- Handle of the pin that selects how many weight plates a machine lifts; pulled out and pushed in with the fingertips.
- Datum: the front face of the weight plate on which it rests.
- Pin: 9.5 mm shank that ends 3 mm in front of the datum, then an 8 mm knurled end to be pressed in, up to 12.5 mm.
- Ring magnet, 20 × 10 × 3 mm, that must lie against the plate and holds the pin in.
- The knob rises with the weights behind a cover whose back is 25.8 mm from the datum, and needs at least 10 mm of air there.
- If the pin was left short, a 30° ramp on the cover must push the knob in behind it.
- It is seen through a window and should be easy to spot. Sweaty hands.
- 800 a year.

The cover leaves less than 16 mm of thickness, too little for a ball or a T-handle. I make a flat mushroom, 14 mm thick, which leaves 11.8 mm of air. The fingertips hook behind its 34 mm head: a 24 mm neck keeps the head 9 mm off the plate, with a 5 mm ledge all round.

The head's front rim is coned at 30° over 2.5 mm, the same angle as the ramp, so it slides along instead of catching. Edges have 1 mm radii for the fingers.

Behind is a pocket, 20.5 mm wide and 3 mm deep, that sets the magnet flush; the neck leaves 1.75 mm of wall round it. The 8 mm bore takes the pin's knurl, and the pin's shoulder seats on the pocket's floor. A shallow dish in front is 17 mm wide. The knob is turned from 6061 aluminium and anodised red.

The model, in FreeCAD:

```python
"""Selector knob. The fingertips hook behind its head, whose coned rim rides on the panel's ramp."""

from math import radians, tan
import FreeCAD as App
import Part
from FreeCAD import Vector

RAMP = 30
SELECT_KNOB_D = 34
SELECT_KNOB_T = 14
SELECT_CONE = 2.5
SELECT_DISH = 1.5
SELECT_SEAT = 8
SELECT_NECK_D = 24
SELECT_NECK = 9
MAGNET_T = 3
MAGNET_POCKET = 20.5

rim, slope = SELECT_KNOB_D / 2, SELECT_CONE / tan(radians(RAMP))
section = [
    (0, 0),
    (SELECT_NECK_D / 2, 0),
    (SELECT_NECK_D / 2, SELECT_NECK),
    (rim, SELECT_NECK),
    (rim, SELECT_KNOB_T - SELECT_CONE),
    (rim - slope, SELECT_KNOB_T),
    (0, SELECT_KNOB_T),
]

profile = Part.makePolygon([Vector(x, 0, z) for x, z in section + section[:1]])
piece = Part.Face(profile).revolve(Vector(0, 0, 0), Vector(0, 0, 1), 360)

edges = [
    e for e in piece.Edges
    if isinstance(e.Curve, Part.Circle) and e.Curve.Center.z > SELECT_NECK / 2
]
piece = piece.makeFillet(1, edges)

pocket = Part.makeCylinder(MAGNET_POCKET / 2, MAGNET_T)
seat = Part.makeCylinder(SELECT_SEAT / 2, SELECT_KNOB_T)
dish = Part.makeCylinder(
    SELECT_KNOB_D / 4, SELECT_DISH, Vector(0, 0, SELECT_KNOB_T - SELECT_DISH)
)
piece = piece.cut(pocket).cut(seat).cut(dish)

result = piece
Part.show(result)
```
